An air actuator lifts a piston to open a gas valve, and a spring above shuts it. Design the lower housing, which holds the air. Nine in a cabinet, 1,800 a year.

Datum: the end face of the valve's bonnet, on the common axis.
- The bonnet is 16 across, with an M16 x 1 thread below its end.
- A piston rod of 9.9 comes out of it. Its O-ring (2 cord) sits about 3.9 up when open.
- The piston is 49.8 across and 7 thick, with an O-ring of 2.5 cord. Its underside is 8 up when shut and 8.75 when open.
- A can of 60 outside screws over the housing with an M56 x 1 thread, from 7 below to 13 above the datum. It holds the spring, which pushes with about 600 N, and the open piston stops against it.
- An M5 air elbow comes from below. The bonnet's nut ends 33 below.

Air is at 5.5 to 6 bar. The closed actuator is screwed on as a unit, and the can must not be turned for it.

If the can were the cylinder, air would leak through its greased thread. So I make cylinder and floor in one piece, and the can holds no air. It carries the spring and stops the open piston, so at 6 bar its thread bears about 1.1 kN, with under 1 MPa of shear. The housing is turned from 6061 in two holdings.

The cylinder is 50 mm in bore and rises to 27 above the datum. Under the can's thread its wall is about 2.4 mm, which 6 bar loads with about 6 MPa. The floor is 7 up, 1 mm under the shut piston, so the spring's force reaches the valve and not the floor. The rod's bore is 10 mm and 7 long. Both bores open with a slim cone that leads the O-rings in.

Below is a hub of 28 mm with the M16 x 1 thread. Two flats, 24 mm across, take a spanner, so the can isn't touched. The M5 port lies 22 mm off the axis, a quarter turn from the flats, and opens under the piston.

CAD program (FreeCAD, mm):

```python
"""Stick actuator base. The end face of the valve's bonnet, the brief's datum, lies at z = 65."""

import FreeCAD as App
import Part
from FreeCAD import Vector

PITCH = {3: 0.5, 4: 0.7, 5: 0.8, 6: 1, 8: 1.25}  # coarse threads, ISO 261
FINE_PITCH, FINE_RELIEF = 1, 2  # of housings that screw together
EDGE = 0.3  # broken edge of a turned piece
LEAD_IN = 0.6  # chamfer before a fine thread
RING_LEAD = 1.6  # length of the 20 degree cone before an O-ring's bore, ISO 3601-2
LOOSE = 0.2
STEM = 10  # the piston rod's bore
CAN_D, BOTTOM, BORE, PORT = 60, 58, 50, 22  # the can and its lower end; port: the air inlet's radius
BASE_T, BASE_THREAD, CYLINDER_H = 14, 7, 20
BASE_HUB, BASE_HUB_WALL, BASE_FLAT = 6, 6, 2  # under the base, with two spanner flats a quarter turn from the port
CAN_WALL = 2
CAN_THREAD = 20
AIR_HOLE, AIR_THREAD = 2.5, 6


def stepped(z, *steps):
    """A turned piece from z on; each step is a diameter and where it ends."""
    cylinders = []
    for d, end in steps:
        cylinders.append(Part.makeCylinder(d / 2, end - z, Vector(0, 0, z)))
        z = end
    return cylinders[0].multiFuse(cylinders[1:])


def drilled(d, depth):
    """The room that a drill leaves from z = 0 up, with its point."""
    point = Part.makeCone(d / 2, 0, 0.3 * d, Vector(0, 0, depth))
    return Part.makeCylinder(d / 2, depth).fuse(point)


def tapped(d, depth):
    return Part.makeCylinder(d / 2, depth).fuse(drilled(d - PITCH[d], depth + 3 * PITCH[d]))


def rims(piece, *places):
    """The round edges of a turned piece, each named by its diameter and height."""
    circles = [e for e in piece.Edges if isinstance(e.Curve, Part.Circle)]
    return [min(circles, key=lambda e: abs(e.Curve.Radius - d / 2) + abs(e.Curve.Center.z - z)) for d, z in places]


def relief(d, pitch):
    """The root of the groove in which an outside thread ends."""
    return d - 1.5 * pitch


barrel = STEM + 6
d, seat, hub, low = CAN_D - 2 * CAN_WALL, BOTTOM + BASE_THREAD, barrel + 2 * BASE_HUB_WALL, BOTTOM - BASE_HUB
floor, rim = BOTTOM + BASE_T, BOTTOM + BASE_T + CYLINDER_H
inside = stepped(low, (barrel, seat - FINE_RELIEF), (barrel + LOOSE, seat), (STEM, floor), (BORE, rim))

base = stepped(low, (hub, BOTTOM), (d, BOTTOM + CAN_THREAD), (relief(d, FINE_PITCH), rim))
base = base.makeChamfer(LEAD_IN, rims(base, (d, BOTTOM), (hub, low)))
base = base.makeChamfer(EDGE, rims(base, (d, BOTTOM + CAN_THREAD)))
base = base.cut(inside)
for bore, mouth in ((STEM, floor), (BORE, rim)):
    base = base.cut(Part.makeCone(bore / 2, bore / 2 + LEAD_IN, RING_LEAD, Vector(0, 0, mouth - RING_LEAD)))
for y in (BASE_FLAT - hub, hub / 2 - BASE_FLAT):
    base = base.cut(Part.makeBox(hub, hub / 2, BASE_HUB, Vector(-hub / 2, y, low)))
base = base.cut(tapped(5, AIR_THREAD).translated(Vector(PORT, 0, BOTTOM)))
base = base.cut(Part.makeCylinder(AIR_HOLE / 2, rim - BOTTOM, Vector(PORT, 0, BOTTOM)))

result = base.removeSplitter()
Part.show(result)
```
